- One of two shafts that guide and carry a gripper jaw over 25.4 mm of travel. 2,000 a year.
- Datum: the end held in the jaw, z = 0, with the shaft running toward −z.
- Jaw: a 9.5 mm socket, 19.5 mm deep. An M5 screw enters the end by 10 mm, and an M4 set screw presses from the side at z −3.5 to stop rotation.
- Two bronze bushings, bore 9.525 mm. With the jaw closed they cover z −28.3 to −44.2 and −91.8 to −107.7; with it open, 25.4 mm further along.
- The free end must still fill a plate hole that ends at z −140 with the jaw open. Closed, it must stay short of a finger at z −141.1.
- Worst load: 237 N across the shaft, 59.6 mm beyond the bushing.
- Oiled bronze, dry air, 5 to 70 °C.

Bending and wear set the material. At the bushing's mouth the moment is 237 x 59.6 = 14,100 N·mm. On a 9.48 mm shaft (83.6 mm³) that makes 169 MPa, about half the yield of unhardened 420 stainless. The running length is then hardened against wear in the bronze and ground centreless.

The 9.48 mm diameter leaves 0.045 mm of running play in the bushings and 0.02 mm in the jaw's socket. At 140 mm long, the free end just fills the plate hole with the jaw open, and stays 1.1 mm short of the finger when closed, with the cushions squeezed.

The ends are turned first. One has an M5 thread, 12 mm deep, for the screw that pulls the shaft home. Beside it a milled flat, 0.8 mm deep and 6.5 mm long, gives the set screw a seat and keeps its burr below the round surface. Both ends have 0.6 mm chamfers, which lead the shaft into the jaw's socket and through the bushings.

CAD program (build123d, mm):

```python
"""Guide shaft. Along -Z from the tapped end; the flat looks along +Y."""

from math import radians, tan
from build123d import *

PITCH = {3: 0.5, 4: 0.7, 5: 0.8}  # ISO coarse threads
DRILL_POINT = 140
LEAD = 0.3  # lead-in at bores and spigots
SCREW = 5
BUSH_BORE = 9.565  # as sold: a 3/8 inch bushing is made oversize for its press fit
BUSH_CLOSE_IN = 0.04  # in its seat, onto the mandrel that presses it in
GUIDE_D = BUSH_BORE - BUSH_CLOSE_IN
SHAFT_D = GUIDE_D - 0.045  # running fit
SHAFT_L = 140  # with the jaw open its free end still fills the far end plate's hole
SHAFT_CHAMFER = 0.6
SHAFT_THREAD = 12
SHAFT_FLAT_DEPTH, SHAFT_FLAT_L = 0.8, 6.5  # seat for the set screw, deep enough to keep the screw below the jaw's side
DOWN = (Align.CENTER, Align.CENTER, Align.MAX)


def point_length(d):
    return d / 2 / tan(radians(DRILL_POINT / 2))


def tap_drill(size):
    return size - PITCH[size]


def drilled_depth(size, thread):
    """A blind thread's pilot runs three pitches past it."""
    return thread + 3 * PITCH[size]


def drilled_hole(d, depth):
    Cylinder(d / 2, depth, align=DOWN, mode=Mode.SUBTRACT)
    with Locations((0, 0, -depth)):
        Cone(0, d / 2, point_length(d), align=DOWN, mode=Mode.SUBTRACT)


def lead_in(d, size=LEAD):
    Cone(d / 2, d / 2 + size, size, align=DOWN, mode=Mode.SUBTRACT)


def bored_hole(d, depth, lead=LEAD):
    Cylinder(d / 2, depth, align=DOWN, mode=Mode.SUBTRACT)
    if lead:
        lead_in(d, lead)


def tapped_hole(size, thread, drilled=None, lead=LEAD):
    drilled_hole(tap_drill(size), drilled or drilled_depth(size, thread))
    bored_hole(size, thread, lead)


with BuildPart() as shaft:
    Cylinder(SHAFT_D / 2, SHAFT_L, align=DOWN)
    chamfer(shaft.edges().filter_by(GeomType.CIRCLE), SHAFT_CHAMFER)
    tapped_hole(SCREW, SHAFT_THREAD)
    with Locations((0, SHAFT_D / 2, 0)):
        Box(SHAFT_D, 2 * SHAFT_FLAT_DEPTH, SHAFT_FLAT_L, align=DOWN, mode=Mode.SUBTRACT)

result = shaft.part
```
